Two lines run up a robot's arm, a welding lead of 13 mm and a gas hose of 10 mm, and at two places a metal saddle 15 mm long holds them against a flat cover; this part fills the saddle, two to each, so 1,200 a year. The saddle's arch is 52.5 mm wide and 19 mm high, and from its left foot the lead's centre lies 9.5 mm across and the hose's 44.5 mm, both 9.5 mm up. The lines tug at every swing of the arm and must neither slip nor chafe, amid oil and spatter, and they must come out for repair without being unplugged.

Grip without chafing calls for rubber all round each line, and NBR stands the oil. The part is a flat block cut by laser from 8 mm sheet. Two side by side make 16 mm and fill the 15 mm saddle, which is easier to cut cleanly than one thick block.

The width matches the arch at 52.5 mm, but the height is 20 mm in an arch of 19. Screwing the saddle down squeezes the rubber by that 1 mm. Above and below the lead there are 7 mm of rubber in all, so it is pressed by about a seventh there, which holds the line without pinching it.

The holes have the lines' own diameters, 13 and 10 mm, and at least 3 mm of rubber on every side. After cutting, a knife slit to each hole lets the block go round a line that is already connected. The corners have a 3 mm radius to fit the arch.

The model, in CadQuery:

```python
"""Cable liner, before it is slit and squeezed. x = 0 lies 28.5 mm to the right of the arch's left foot, and y = 0 is the level of the saddle's feet."""

import cadquery as cq

LINER = 3
LINER_SQUEEZE = 1
LINER_T = 8
ARM_LINES = (-19, 16)
WELD_D = 13
GAS_D = 10


def liner_room(lanes):
    """Left, right and height of the rubber round these cables (place, diameter)."""
    return min(x - d / 2 for x, d in lanes) - LINER, max(x + d / 2 for x, d in lanes) + LINER, max(d for _, d in lanes) + 2 * LINER


ARM_LANES = list(zip(ARM_LINES, (WELD_D, GAS_D)))
lanes = ARM_LANES
thickness = LINER_T

start, end, high = liner_room(lanes)

result = (
    cq.Workplane("XY", origin=((start + end) / 2, high / 2, 0))
    .rect(end - start, high + LINER_SQUEEZE)
    .extrude(thickness)
    .edges("|Z")
    .fillet(3)
)
for x, d in lanes:
    result = result.cut(cq.Workplane("XY", origin=(x, high / 2, 0)).circle(d / 2).extrude(thickness))
```
